Inside the neck of a robot's plastic head, four M6 screws arrive from below and need something to pull against, at a point no spanner can reach once the head is closed. About the neck's centre the screws lie on a 120 mm circle at 45° to the axes; a 70 mm spigot stands 2 mm above the head's 4 mm floor, a 6 mm dowel rises 4 mm above it at 55 mm ahead, and tools pass down through 12 mm holes 56 mm to the left and right. The floor is flat over about 180 mm. A push on the head loads the joint with 24 N m, and 100 robots are made a year.

The screws need fixed threads and the plastic floor needs its load spread, so one steel ring does both. It is laser-cut from 3 mm S235, drilled for four M6 clinch nuts and zinc-plated. With the nuts on top, it is bonded to the floor before the head is closed, so that the threads stay over their holes.

Pairs of screws stand 85 mm apart, so 24 N m makes 24 / 0.085 / 2 = 141 N a screw, small for M6. The ring, 144 mm outside, covers some 12,000 mm² of plastic. At 3 mm thick it presses mostly round the four nuts, but still on more plastic than separate nuts and plain washers would, so it sinks in less.

The 70.6 mm bore clears the spigot. This matters: a plate resting on the spigot would leave the plastic loose, while this one clamps it whatever its exact thickness. The dowel passes through a 6.6 mm hole, because the dowel locates the head itself and shouldn't fight the plate. Two 12 mm holes keep the tool passages open.

The part in CadQuery (millimetres):

```python
"""Neck nut plate."""

import cadquery as cq

SIDES = (1, -1)  # left, right
CLEAR_M6 = 6.6
STEEL_T = 3
CLINCH = {4: (5.4, 7.9, 2), 5: (6.4, 8.7, 2), 6: (8.7, 11, 4)}  # self-clinching nuts: hole, body, height
RING_SPIGOTS = ((58, 30), (70, 10))
NECK_HOLE = RING_SPIGOTS[1][0] + 0.6
NECK_PCD = 120
NUT_PLATE_D = 144
DOWEL_AT = (0, -55)
COLLAR_SCREWS = [(s * 56, 0) for s in SIDES]
COLLAR_ACCESS = 12


def nut_plate_blank():
    return (
        cq.Workplane("XY")
        .circle(NUT_PLATE_D / 2)
        .circle(NECK_HOLE / 2)
        .extrude(STEEL_T)
        .pushPoints([DOWEL_AT])
        .circle(CLEAR_M6 / 2)
        .cutThruAll()
        .pushPoints(COLLAR_SCREWS)
        .circle(COLLAR_ACCESS / 2)
        .cutThruAll()
    )


plate = (
    nut_plate_blank()
    .polarArray(NECK_PCD / 2, 45, 360, 4)
    .circle(CLINCH[6][0] / 2)
    .cutThruAll()
)

result = plate
```
